In a sea reel, a one-way roller clutch keeps the crank from turning back. Its thin cup needs a rigid backing, held in the plastic gear cover.

Distances run outward from the cover's inner seat face.
- Cover: 22 mm hole, 13.6 mm long.
- Roller clutch: 20 mm outside, 16 mm long, from -0.8 mm. It holds by its fit alone and needs a bore of 19.976 to 19.989 mm.
- A shaft bush, 20.02 mm outside and 2 mm long, follows it and carries 300 N.
- Disc springs of 20 mm turn with the shaft from 17.8 mm outward.
- A star wheel turns round the outer end: recess 22.6 mm in diameter, floor never nearer than 19.8 mm.
- A drag plate turns at -1.2 mm.
- Torque: 22.3 N m at full drag, with the rollers wedging outward.
- Salt spray.
- 40,000 a year.

Between the 22 mm hole and the 20 mm clutch there is only about 1 mm of wall, and the wedging rollers try to burst it. I estimate 470 MPa there at full drag, still to be tested. That rules out a soft ring: this one is 420 stainless, turned, hardened to 48 HRC and then ground in the bore, since hardening moves it more than the fit allows.

One bore, 18 mm long, takes both clutch and bush, so they share an axis and the grinding wheel passes straight through. Beyond it the bore opens to 20.4 mm, clear of the turning springs.

The outside is 22.08 mm, 0.08 mm over the hole, for a knurl that bites into the cover. At 22.3 N m the plastic sees about 2,030 N over 940 mm², or 2.2 MPa in shear. A flange 0.8 mm thick stops the ring against the seat face. The outer end reaches 19.1 mm, inside the star's recess, which shields the springs from spray.

CAD program (FreeCAD, mm):

```python
"""Clutch housing. Z runs outward, and the cover's inner seat face lies at z = 52.4."""

import FreeCAD as App
import Part
from FreeCAD import Vector

LEAD_IN = 0.4
RATCHET_Z = 38.5
RATCHET_T = 2
WASHER_T = 0.5
KEYED_T = 1
EARED_T = 0.6
PRESSURE_T = 2
GEAR_Z = RATCHET_Z + RATCHET_T + WASHER_T
GEAR_WEB = 2.5
SLEEVE_Z = GEAR_Z + GEAR_WEB + 2 * (WASHER_T + KEYED_T + WASHER_T + EARED_T) + WASHER_T + PRESSURE_T
CLUTCH_Z = SLEEVE_Z + 0.4
CLUTCH_D = 20
CLUTCH_L = 16
HOUSING_D = 22
HOUSING_END = 71.5
HOUSING_FLANGE = 0.8
SLEEVE_BUSH_L = 2
DISC_D = 20


r, skirt = HOUSING_D / 2 + 0.04, CLUTCH_Z + CLUTCH_L + SLEEVE_BUSH_L
bore_r = (CLUTCH_D - 0.02) / 2
base = Vector(0, 0, CLUTCH_Z)

body = Part.makeCylinder(r, HOUSING_END - CLUTCH_Z, base)
rim = [e for e in body.Edges if e.BoundBox.ZMin > HOUSING_END - 0.01]
body = body.makeChamfer(0.3, rim)

flange = Part.makeCylinder(r + 1, HOUSING_FLANGE, base)
housing = body.fuse(flange).removeSplitter()

disc_bore = Part.makeCylinder((DISC_D + 0.4) / 2, HOUSING_END - skirt, Vector(0, 0, skirt))
clutch_bore = Part.makeCylinder(bore_r, HOUSING_END - CLUTCH_Z, base)
lead_in = Part.makeCone(bore_r + LEAD_IN, bore_r, LEAD_IN, base)

result = housing.cut(disc_bore).cut(clutch_bore).cut(lead_in)
Part.show(result)
```
